- The link between shoulder (J2) and elbow (J3) of a welding robot, 560 mm between parallel axes. It stands beside both housings, whose faces lie in one plane: the datum.
- J2 reducer output: 132 mm disc, 17 mm proud of the datum, with M8 threads, 18 on a 114 mm circle and 6 on 84. The fixed case round it, 150 mm across, stands 13 mm proud.
- J3 reducer output: 92 mm disc, 15 mm proud, with 12 M6 threads on 74 mm. Its fixed case, 108 mm across, stands 11 mm proud.
- Each output has a hole for a locating pin, 8 mm at radius 42 on J2 and 6 mm at radius 26 on J3, and an open 24 mm bore with grease, which the arm shuts with an O-ring and a plugged port.
- Peak torque 1500 N m at J2, 610 at J3. The 49 kg beyond J3 hangs in a plane 97 mm behind the datum.
- A 40 mm cable conduit arrives and leaves on the outer side at each end; its leads pass along the arm, protected.
- J3 turns 233 degrees. A 26 mm sleeve on the elbow, 86 mm from J3, must meet the arm's edges about 2 degrees beyond each end.
- Spatter, dust. 6 mm pins through the housings set both zeros, 122 mm from J2 and 87 mm from J3. 400 a year.

Stiffness rules here, not strength. I choose a closed box, 126 mm wide at the waist and 75 mm thick, because the load hangs to one side and twists it. At the waist the section modulus is about 95 cm³, so 1500 N m gives only 16 MPa.

A cored sand casting in ductile iron makes the box in one piece. The leads run in its hollow. Tear-drop windows on the outer side, one at each end, hold the core's prints, let the conduits in and give access to the reducer screws. At J2 these clamp 16 mm of iron.

The windows have no covers, and the conduits end short of the windows' inner ends: by themselves they would leave about 14 mm of leads at J2 and 33 mm at J3 bare to spatter. So a silicone-coated glass-fibre sleeve of 42 mm bore is tied over each conduit's end, 20 mm along it, and runs 50 mm past the window's edge into the hollow. The earth lead comes out at the end of the J2 sleeve and turns back to its screw.

The waist's width also sets the J3 stops: asin((63 + 13) / 86) is 62 degrees either side of the arm, which leaves about 236 degrees of travel. The tip's radius is 65 mm, so it passes inside the sleeve.

Both reducer seats are bored in one set-up, to keep the axes parallel. Pads inside carry pin holes for setting zero and an earth screw.

At J3 one tapped hole of the conduit's clamp lies over the locating pin's hole. Tapped 13 mm deep, it would end only 0.2 mm from that hole, and the drill might break through. The holes of both clamps are therefore tapped 11 mm deep, which leaves 2 mm of iron; the screws reach 9 mm in.

CAD program (CadQuery, mm):

```python
"""Lower arm. The origin is on J2, x runs to J3 and z outward; z = 0 is the arm's inner face, 3 mm outside the datum."""

import math
import cadquery as cq

ARM_LENGTH = 560  # J2 to J3
ARM_INNER_Y = -100  # inner face of the lower arm
ARM_HUB_R, ARM_TIP_R, ARM_WAIST, ARM_BLEND = 97, 65, 63, 300  # the lower arm's outline
PITCH = {5: 0.8, 6: 1}
CLEAR = {6: 6.6, 8: 9}
SINK = {6: 11, 8: 14}
FLOAT = 0.5  # end play of a dowel


def ring(x, circle, count, start=0):
    angles = [math.radians(start + 360 * k / count) for k in range(count)]
    return [(x + circle / 2 * math.cos(a), circle / 2 * math.sin(a)) for a in angles]


def spun(profile):
    """A body of revolution through (radius, height) points."""
    return cq.Workplane("XZ").polyline(profile).close().revolve(360, (0, 0, 0), (0, 1, 0))


def drilled(spots, d, z0, z1):
    """Round holes from one height to another."""
    return cq.Workplane("XY", origin=(0, 0, z0)).pushPoints(spots).circle(d / 2).extrude(z1 - z0)


def drill_point(d):
    return d / 2 / math.tan(math.radians(70))


def blind(d, depth, core, core_depth):
    """A blind hole down from the origin, with the drilled core under it."""
    return spun([
        (0, 0), (d / 2, 0), (d / 2, -depth), (core / 2, -depth),
        (core / 2, -core_depth), (0, -core_depth - drill_point(core)),
    ])


def tapped(m, depth):
    return blind(m, depth, m - PITCH[m], depth + 3 * PITCH[m])


def reamed(d, depth):
    """A blind dowel hole, upward from the origin."""
    return blind(d, depth, d - 0.2, depth + 1.5).rotate((0, 0, 0), (1, 0, 0), 180)


class Cycloidal:
    def __init__(self, body, out, carrier, carrier_rings, dowel_radius, dowel_depth):
        self.body = body
        self.out = out  # the carrier's face
        self.carrier = carrier
        self.carrier_rings = carrier_rings  # circle, count, first angle
        self.dowel_radius = dowel_radius  # on the carrier
        self.dowel_depth = dowel_depth  # in each of the two pieces; the dowels are as thick as the screws


LARGE_GEAR = Cycloidal(150, 48, 132, ((114, 18, 0), (84, 6, 30)), 42, 10)  # J1 and J2
ELBOW_GEAR = Cycloidal(108, 40, 92, ((74, 12, 15),), 26, 8)
PILOT_DEPTH = 3
FACE_RING_SEAT = (40, 1.9)


def carrier_holes(gear, x):
    return [spot for circle, count, start in gear.carrier_rings for spot in ring(x, circle, count, start)]


def carrier_dowel(gear, x):
    return ring(x, 2 * gear.dowel_radius, 1, 240)[0]


CARRIER_GRIP = 16
PLUG_THREAD = 10  # DIN 908 M10x1; each cycloidal reducer has a grease port on either side
EARTH_FACE = 18
J2_SEAT_Y = -66
J2_ZERO_R = 122  # the pin goes in with the lower arm upright
CLAMP_SCREWS = 50
ARM_THICKNESS, ARM_PARTING, ARM_WALL, RECESS_FLOOR = 75, 36, 7, 38
J3_SEAT_Y = -72  # in the elbow
J2_CARRIER_Z = ARM_INNER_Y - (J2_SEAT_Y - LARGE_GEAR.out)
J3_CARRIER_Z = ARM_INNER_Y - (J3_SEAT_Y - ELBOW_GEAR.out)
J2_ARM_SCREWS = carrier_holes(LARGE_GEAR, 0)
J3_ARM_SCREWS = carrier_holes(ELBOW_GEAR, ARM_LENGTH)
ARM_CLAMPS = (78, ARM_LENGTH - 10)
ARM_WINDOWS = ((0, 73, 100, 29), (ARM_LENGTH, 47, 497, 25))  # tear drops: centre and radius of the hub's and of the nose's end
WINDOW_BEVEL = 3
ARM_OUTLETS = [(0, 0), (ARM_LENGTH + 6, 0)]  # for grease; the one at J3 is reached with the conduit's clamp undone
J2_DOWEL, J3_DOWEL = carrier_dowel(LARGE_GEAR, 0), carrier_dowel(ELBOW_GEAR, ARM_LENGTH)
J3_ZERO_R, ARM_PAD = 87, 19  # pads inside the arm hold the zero holes and the earth screw
ARM_EARTH = (108, 10)
ARM_PADS = ((J2_ZERO_R, 0), (ARM_LENGTH - J3_ZERO_R, 0), ARM_EARTH)


def carrier_seat(gear, x, face):
    """Room for the reducer's body, the carrier's pilot and the seat of the face ring."""
    room, pilot, lead = gear.body / 2 + 2, gear.carrier / 2, 0.8
    seal, seal_depth = FACE_RING_SEAT
    low = face - PILOT_DEPTH
    return spun([
        (0, 0), (room, 0), (room, low), (pilot + lead, low), (pilot, low + lead), (pilot, face),
        (seal / 2, face), (seal / 2, face + seal_depth), (0, face + seal_depth),
    ]).translate((x, 0, 0))


def arm_outline(z, inset=0):
    """Two hubs, blended into a straight waist."""
    waist, bend = ARM_WAIST - inset, ARM_BLEND + inset
    hub_r, tip_r = ARM_HUB_R - inset, ARM_TIP_R - inset

    def blend(x, r, way):
        far = math.sqrt((r + bend) ** 2 - (waist + bend) ** 2)
        share = r / (r + bend)
        return (x + way * far * share, (waist + bend) * share), (x + way * far, waist)

    (a, b), (d, c) = blend(0, hub_r, 1), blend(ARM_LENGTH, tip_r, -1)
    return (
        cq.Workplane("XY", origin=(0, 0, z))
        .moveTo(*a)
        .radiusArc(b, -bend)
        .lineTo(*c)
        .radiusArc(d, -bend)
        .threePointArc((ARM_LENGTH + tip_r, 0), (d[0], -d[1]))
        .radiusArc((c[0], -c[1]), -bend)
        .lineTo(b[0], -b[1])
        .radiusArc((a[0], -a[1]), -bend)
        .threePointArc((-hub_r, 0), a)
        .close()
        .val()
    )


def tear_drop(z, x, r, nose, nose_r):
    way = math.copysign(1, nose - x)
    slope = (r - nose_r) / abs(nose - x)
    a, b = [(at + way * radius * slope, radius * math.sqrt(1 - slope ** 2)) for at, radius in ((x, r), (nose, nose_r))]
    return (
        cq.Workplane("XY", origin=(0, 0, z))
        .moveTo(*a)
        .lineTo(*b)
        .threePointArc((nose + way * nose_r, 0), (b[0], -b[1]))
        .lineTo(a[0], -a[1])
        .threePointArc((x - way * r, 0), a)
        .close()
        .val()
    )


def drawn(sections):
    """A body with straight, drafted sides through its sections."""
    return cq.Workplane(obj=cq.Solid.makeLoft(sections, True))


def window(x, r, nose, nose_r, top, height, taper):
    """A tear drop sunk from its top, narrowing by the draft."""
    inset = height * math.tan(math.radians(taper))
    return drawn([
        tear_drop(top - height, x, r - inset, nose, nose_r - inset),
        tear_drop(top, x, r, nose, nose_r),
    ])


def sunk_panel():
    """A dish in the arm's face, deepest at the shoulder's end, which runs out toward the elbow."""
    return (
        cq.Workplane("XY")
        .placeSketch(cq.Sketch().rect(314, 92).vertices().fillet(26))
        .extrude(8, taper=48)
        .faces(">Z").edges().fillet(8)
        .translate((155, 0, 0))
        .rotate((0, 0, 0), (1, 0, 0), 180)
        .rotate((0, 0, 0), (0, 1, 0), -1.2)
        .translate((158, 0, ARM_THICKNESS + 1))
    )


def arm_outside():
    draft = math.tan(math.radians(1.5))
    arm = drawn([
        arm_outline(0, ARM_PARTING * draft),
        arm_outline(ARM_PARTING),
        arm_outline(ARM_THICKNESS, (ARM_THICKNESS - ARM_PARTING) * draft),
    ])
    arm = arm.faces(">Z").edges().fillet(10)
    arm = arm.faces("<Z").edges().fillet(3)
    arm = arm.cut(sunk_panel())
    boss = spun([(0, -9), (15, -9), (14.5, 1.5), (13.5, 2.5), (0, 2.5)])
    for x, y in ((136, 42), (473, 36)):
        for side in (1, -1):
            arm = arm.union(boss.translate((x, side * y, ARM_THICKNESS)))
    return arm


def arm_room():
    half = ARM_WAIST - ARM_WALL - 1
    room = (
        cq.Workplane("XY")
        .box(406, 2 * half, ARM_THICKNESS - 2 * ARM_WALL - 6, centered=(False, True, False))
        .edges().fillet(10)
        .translate((90, 0, ARM_WALL))
    )
    pad = spun([(0, 0), (9.5, 0), (8.5, ARM_PAD), (0, ARM_PAD)])
    for x, y in ARM_PADS:
        room = room.cut(pad.translate((x, y, 0)))
    passage = (
        cq.Workplane("XY")
        .box(31, 44, RECESS_FLOOR + 4 - 20, centered=False)
        .edges("|Z").fillet(8)
        .translate((480, -22, 20))
    )
    room = room.union(passage)
    for x, r, nose, nose_r in ARM_WINDOWS:
        room = room.union(window(x, r, nose, nose_r, ARM_THICKNESS + 4, ARM_THICKNESS + 4 - RECESS_FLOOR, 3.5))
        room = room.union(
            window(x, r + WINDOW_BEVEL, nose, nose_r + WINDOW_BEVEL, ARM_THICKNESS + 0.5, WINDOW_BEVEL + 3, 40)
        )
    return room


arm = arm_outside().cut(arm_room())

ARM_CUTS = [
    carrier_seat(LARGE_GEAR, 0, J2_CARRIER_Z),
    carrier_seat(ELBOW_GEAR, ARM_LENGTH, J3_CARRIER_Z),
    drilled(ARM_OUTLETS, PLUG_THREAD, J3_CARRIER_Z, RECESS_FLOOR),
    drilled(J2_ARM_SCREWS, SINK[8], J2_CARRIER_Z + CARRIER_GRIP, RECESS_FLOOR),
    drilled(J3_ARM_SCREWS, SINK[6], RECESS_FLOOR - 7, RECESS_FLOOR),
    drilled(J2_ARM_SCREWS, CLEAR[8], J2_CARRIER_Z, J2_CARRIER_Z + CARRIER_GRIP),
    drilled(J3_ARM_SCREWS, CLEAR[6], J3_CARRIER_Z, RECESS_FLOOR - 7),
    *[
        tapped(5, 11).translate((x, side * CLAMP_SCREWS / 2, RECESS_FLOOR))
        for x in ARM_CLAMPS for side in (1, -1)
    ],  # no deeper: one ends 2 mm over the J3 locating pin's hole
    drilled([J2_DOWEL], 8, J2_CARRIER_Z, RECESS_FLOOR),
    reamed(6, ELBOW_GEAR.dowel_depth + FLOAT).translate((*J3_DOWEL, J3_CARRIER_Z)),
    reamed(6, 8).translate((J2_ZERO_R, 0, 0)),
    reamed(6, 8).translate((ARM_LENGTH - J3_ZERO_R, 0, 0)),
    drilled([ARM_EARTH], EARTH_FACE, ARM_PAD - 2, ARM_PAD),
    tapped(6, 11).translate((*ARM_EARTH, ARM_PAD - 2)),
]
for tool in ARM_CUTS:
    arm = arm.cut(tool)

result = arm
```
